A toy robot's left lower leg is closed by two shells, and this is the outer one. With x outward from the plane where they meet, y backward from the leg's centre and z up from the floor, it is held on a link whose outer face is at x −7.5 with pegs 4 mm across and 3 mm long at y −4, z 62 and 94; the inner shell takes 2.6 mm screws at y −20, z 61 and y 27, z 57, with 5.2 mm recesses 1 mm deep, the thigh starts at z 107.5, the foot rises to z 47 and rocks 10° each way, and a round badge brings two 2 mm pegs at y 0 and 22, z 50.6, sloping 14° from level. The link carries the robot, so only a child's grip loads the shell; 200,000 a year, for indoor play. A second link, at y 4 to 12, and the foot motor's two leads, at x 0 and y 3, also come down from the thigh through the top of the lower leg.

With no structural load, this is a matter of looks and location. I mould it in ABS with a 1.8 mm wall, drawn straight outwards.

Two sockets reach across the joint plane to the link's face at x −7.5. They take the pegs with 0.28 mm of play, and the inner shell pinches the link from the other side. The screws come from the inner side, so the visible face has no holes for them. Their bosses project 1 mm past the joint and line the halves up.

The lower edge is a curved hem that rises at front and back, where the foot comes up as it rocks. The mould parts just below this hem. The badge's pegs come in on a slope while the shell draws level, so they get slots 2.1 mm wide and 3 mm high instead of round holes, and no slide is needed.

A panel raised 0.7 mm runs down the front. The inside doesn't follow it, so the wall is 2.5 mm thick there. The top has an opening for the leads, at least 23.8 mm wide, which reaches 13.6 mm outwards from the joint.

CAD program (FreeCAD, mm):

```python
"""Left outer shin."""

import math
import FreeCAD as App
import Part
from FreeCAD import Vector

SLOPE = math.tan(math.radians(1))  # draft
SHUT_OFF = math.tan(math.radians(3))  # the lean of a window's edges, and of all steel that shuts on steel
WALL = 1.8
PILOT = 2.05
BOSS = 5
SPIGOT = 1
PEG = 4
SOCKET = 6.4
TRIM_PEG = 2
ANKLE_Z = 38
HIP_Y, LINK_Y = -8, 12  # the two links of a leg
SHIN = ((26, -48, 50, 35, 32.5, 2.6, 2.6), (46, -42, 47, 33, 29.5, 2.6, 2.6), (62, -31, 39, 28, 25.5, 2.5, 2.5),
        (78, -24, 31, 22.5, 23.5, 2.4, 2.4), (92, -23, 27, 20.5, 23, 2.4, 2.4), (107, -25, 27.5, 21, 24.5, 2.4, 2.4))
HEM = ((-60, 59), (-22, 37, 30), (10, 28, 25), (32, 39, 30), (65, 58))
SHIN_PANEL = ((0, 101), (12.5, 101, 5), (13.5, 86, 6), (9, 78, 4), (15, 68, 8), (15, 36))
SHIN_SCREWS, SHIN_PEGS = ((-20, 61), (27, 57)), (62, 94)
MEDALLION_AT = (28.4, 11, 51)
MEDALLION_TILT = 14
THIGH = ((107.5, -22.6, 24.6, 18.8, 22, 2.5, 2.4), (120, -22.3, 24.3, 18.4, 21.3, 2.5, 2.4), (133, -21.6, 23, 17.8, 20, 2.5, 2.4),
         (145, -19.5, 20.5, 16.8, 17.3, 2.5, 2.4), (155, -15, 16.5, 15, 12.8, 2.4, 2.3), (161, -9, 11.5, 12, 7.5, 2.2, 2.2))
MEDALLION_PEGS = ((0, -11, -5), (0, 11, -5))
LINK_X = -9.5
LINK_THICK = 4
LINK_WIDTH = 8
LINK_CRANK = 4
BAR_Y = -4
BAR_EDGES = {-1: ((HIP_Y - LINK_WIDTH / 2, ANKLE_Z), (-11, 107), (-11, 138), (-14, 147), (-14, 181)), 1: ((HIP_Y + LINK_WIDTH / 2, ANKLE_Z), (0, 62), (3, 135), (3, 181))}


def spot(axes, along, across, out):
    return Vector(*((along, across, out)[axes.index(k)] for k in "xyz"))


def evened(rows, count):
    """Rows at even steps, on a smooth curve through the given ones."""
    steps = [math.hypot(b[0] - a[0], max(abs(v - u) for u, v in zip(a[1:5], b[1:5]))) for a, b in zip(rows, rows[1:])]
    rates = [[(v - u) / h for u, v in zip(a, b)] for a, b, h in zip(rows, rows[1:], steps)]
    slopes = [rates[0], *([2 * p * q / (p + q) if p * q > 0 else 0 for p, q in zip(a, b)] for a, b in zip(rates, rates[1:])), rates[-1]]
    out = []
    for i in range(count):
        s, k = i * sum(steps) / (count - 1), 0
        while k < len(steps) - 1 and s > steps[k]:
            s, k = s - steps[k], k + 1
        t, h = s / steps[k], steps[k]
        out.append([(1 + 2 * t) * (1 - t) ** 2 * a + t * (1 - t) ** 2 * h * p + t * t * (3 - 2 * t) * b + t * t * (t - 1) * h * q
                    for a, b, p, q in zip(rows[k], rows[k + 1], slopes[k], slopes[k + 1])])
    return out


def arch(row, side, draft):
    """Thirteen points of half a section, each with its outward normal. It leans in from the parting plane by the draft."""
    _, a0, a1, low, high, n0, n1 = row
    middle, half, rise = (a0 + a1) / 2, (a1 - a0) / 2, high if side > 0 else low
    n = n1 if side > 0 else n0
    lean, fine = min(draft * rise, 0.5 * half), []
    for k in range(201):
        t = k * math.pi / 200
        r = math.sin(t) ** (2 / n) if 0 < k < 200 else 0
        fine.append(complex(middle + (half - lean * r) * math.copysign(abs(math.cos(t)) ** (2 / n), math.cos(t)), rise * r))
    run = [0]
    for a, b in zip(fine, fine[1:]):
        run.append(run[-1] + abs(b - a))
    points = [fine[0]]
    for k in range(1, 12):
        s = run[-1] * k / 12
        i = sum(r <= s for r in run) - 1
        points.append(fine[i] + (fine[i + 1] - fine[i]) * (s - run[i]) / (run[i + 1] - run[i]))
    points.append(fine[-1])
    normals = [1, *(-1j * (b - a) / abs(b - a) for a, b in zip(points, points[2:])), -1]
    return points, normals, lean / rise


def spline(points, first, last):
    """A cubic curve through the points at parameters 0, 1, 2..., with these derivatives at its ends."""
    second, last_but_one = points[0] + first * (1 / 3), points[-1] - last * (1 / 3)
    inner = points[1:-1]
    count = len(inner)
    below = [1.0] * (count - 1) + [2.0]
    diagonal = [7.0] + [4.0] * (count - 2) + [7.0]
    above = [2.0] + [1.0] * (count - 1)
    poles = [p * 6.0 for p in inner]
    poles[0] = inner[0] * 12.0 - second * 3.0
    poles[-1] = inner[-1] * 12.0 - last_but_one * 3.0
    for i in range(1, count):
        f = below[i] / diagonal[i - 1]
        diagonal[i] -= f * above[i - 1]
        poles[i] = poles[i] - poles[i - 1] * f
    poles[-1] = poles[-1] * (1 / diagonal[-1])
    for i in range(count - 2, -1, -1):
        poles[i] = (poles[i] - poles[i + 1] * above[i]) * (1 / diagonal[i])
    curve = Part.BSplineCurve()
    curve.buildFromPolesMultsKnots([points[0], second, *poles, last_but_one, points[-1]], [4] + [1] * count + [4],
                                   [float(k) for k in range(len(points))], False, 3)
    return curve.toShape()


def skin(rows, axes, side=0, wall=0, ends=None, count=13):
    """A smooth solid through the rows, or its half on the plus side of the parting plane; its flat ends have draft.
    wall: the solid that lies so much further in (out, if negative); ends: how far its two ends move along."""
    rows, (first, last) = evened(rows, count), ends or (wall, -wall)
    near = [(max(i - 1, 0), min(i + 1, count - 1)) for i in range(count)]
    steep = [min(math.hypot(1, max(abs(rows[b][k] - rows[a][k]) for k in (1, 2)) / (rows[b][0] - rows[a][0])), 3) for a, b in near]
    sections = [[] for _ in rows]
    for s in (1, -1):
        arches = [arch(row, s, 1.5 * SLOPE * k) for row, k in zip(rows, steep)]
        for i, ((points, normals, lean), (a, b)) in enumerate(zip(arches, near)):
            shift, tilt = first + (last - first) * i / (count - 1), SLOPE * (1 - 2 * i / (count - 1))
            rates = [((q - p) / n).real / (rows[b][0] - rows[a][0]) for p, q, n in zip(arches[a][0], arches[b][0], normals)]
            points = [p - n * (wall * math.hypot(1, m) - m * shift) for p, n, m in zip(points, normals, rates)]
            step = sum(abs(q - p) for p, q in zip(points, points[1:])) / 12
            ways = [spot(axes, way * tilt, -lean, way * s).normalize() * step for way in (1, -1)]
            places = [spot(axes, rows[i][0] + shift + tilt * p.imag, p.real, s * p.imag) for p in points]
            sections[i].append(spline(places, *ways))
    pull = spot(axes, 0, 0, 1)
    loft = Part.makeLoft([Part.Wire(edges) for edges in sections], False, False, False, 8)
    flanks = sorted(loft.Faces, key=lambda face: -face.CenterOfMass.dot(pull))
    faces = []
    for flank in flanks[:1] if side else flanks:
        *seams, one, other = sorted(flank.Edges, key=lambda edge: abs(edge.CenterOfMass.dot(pull)))
        chords = [Part.makeLine(edge.Vertexes[-1].Point, edge.Vertexes[0].Point) for edge in (one, other)]
        faces += [flank, Part.Face(Part.Wire([one, chords[0]])), Part.Face(Part.Wire([other, chords[1]]))]
        if side:
            faces.append(Part.Face(Part.Wire([seams[0], chords[0], seams[1], chords[1]])))
    shell = Part.makeCompound(faces)
    shell.sewShape()
    solid = Part.Solid(shell.Shells[0])
    if not solid.isValid():
        solid.fix(1e-6, 1e-6, 1e-3)
    return solid


def profile(axes, level, points):
    """A closed outline across the last of axes. A point (u, v, radius) is a rounded corner."""
    places = [spot(axes, p[0], p[1], level) for p in points]
    corners = []
    for i, (b, p) in enumerate(zip(places, points)):
        if len(p) > 2:
            u, v = (places[i - 1] - b).normalize(), (places[(i + 1) % len(places)] - b).normalize()
            half = u.getAngle(v) / 2
            reach = p[2] / math.tan(half)
            corners.append((b + u * reach, b + (u + v).normalize() * (p[2] / math.sin(half) - p[2]), b + v * reach))
        else:
            corners.append((b,))
    edges = []
    for i, corner in enumerate(corners):
        edges.append(Part.makeLine(corners[i - 1][-1], corner[0]))
        if len(corner) > 1:
            edges.append(Part.Arc(*corner).toShape())
    return Part.Face(Part.Wire(edges))


def prism(axes, points, start, end, drift=(0, 0)):
    """An outline drawn out along the last of axes; drift leans it, for draft on one side."""
    return profile(axes, start, points).extrude(spot(axes, *(d * abs(end - start) for d in drift), end - start))


def oblong(u0, u1, v0, v1, *radius):
    return [(u0, v0, *radius), (u1, v0, *radius), (u1, v1, *radius), (u0, v1, *radius)]


def notch(axes, u0, u1, v0, v1, depth):
    """A window that opens into the parting plane: so large at its end, and wider towards its mouth."""
    by = SHUT_OFF * depth
    end = profile(axes, depth, oblong(u0, u1, v0, v1))
    mouth = profile(axes, 0, oblong(u0 - by, u1 + by, v0 - by, v1 + by))
    return Part.makeLoft([end.OuterWire, mouth.OuterWire], True, True)


def both_ways(points):
    """A whole outline from its half on the plus side."""
    return [*points, *((-p[0], *p[1:]) for p in points[::-1] if p[0])]


def closed(line, level):
    """The area between an open line and a level."""
    return [*line, (line[-1][0], level), (line[0][0], level)]


def rod(y, z, start, end, d, slope):
    """A round bar along x, narrowing towards end by slope."""
    length = end - start
    return Part.makeCone(d / 2, d / 2 - slope * length, length, Vector(start, y, z), Vector(1, 0, 0))


def post(y, z, tip, root, d=BOSS, hole=PILOT):
    """A boss, d across at its tip, cored as deep as a core pin of that size bears."""
    floor = tip + min(7.5 * hole, root - tip)
    return rod(y, z, tip, root, d, -0.6 * SLOPE).cut(rod(y, z, tip, floor, hole, 0.6 * SLOPE))


def slant_slots(axes, spots, lean):
    """Slots for pegs that come in on a slant, and cross the wall at these points."""
    half = TRIM_PEG / 2 + 0.05
    across = [[p["xyz".index(k)] for k in axes] for p in spots]
    return [prism(axes, oblong(u - half, u + half, v - half - lean, v + half + lean, 1), w - 6, w + 6) for u, v, w in across]


def knee_opening():
    return notch("yzx", BAR_EDGES[-1][1][0] - 0.3, LINK_Y - LINK_CRANK + 4.5, SHIN[-1][0] - 2.4, THIGH[0][0] + 2.4, 13.6)


def hem():
    return prism("yzx", closed(HEM, 0), 0, 45, (0, -SLOPE))


def bar_sockets(heights):
    """Sockets that take the pegs of the link. Those of the two shells hold it between them."""
    return [post(BAR_Y, z, LINK_X + LINK_THICK / 2, 40, SOCKET, PEG + 0.28) for z in heights]


def shin_body():
    """With the raised panel down its front."""
    panel = skin(SHIN, "zyx", 1, -0.7).common(prism("xzy", both_ways(SHIN_PANEL), -60, 0))
    return skin(SHIN, "zyx", 1).fuse(panel).removeSplitter()


MEDALLION = App.Placement(Vector(*MEDALLION_AT), App.Rotation(Vector(0, 1, 0), 90 - MEDALLION_TILT))


def medallion_slots():
    return slant_slots("yzx", [MEDALLION.multVec(Vector(u, v, -1.7)) for u, v, _ in MEDALLION_PEGS], 0.45)


def make_left_outer_shin():
    room = skin(SHIN, "zyx", 0, WALL / 2)
    part = shin_body().cut(skin(SHIN, "zyx", 1, WALL, (-1, -WALL)))
    for tool in (hem(), knee_opening(), *medallion_slots()):
        part = part.cut(tool)
    screw_posts = [post(y, z, -SPIGOT, 55) for y, z in SHIN_SCREWS]
    for boss in screw_posts + bar_sockets(SHIN_PEGS):
        part = part.fuse(boss.common(room))
    return part.removeSplitter()


result = make_left_outer_shin()
Part.show(result)
```
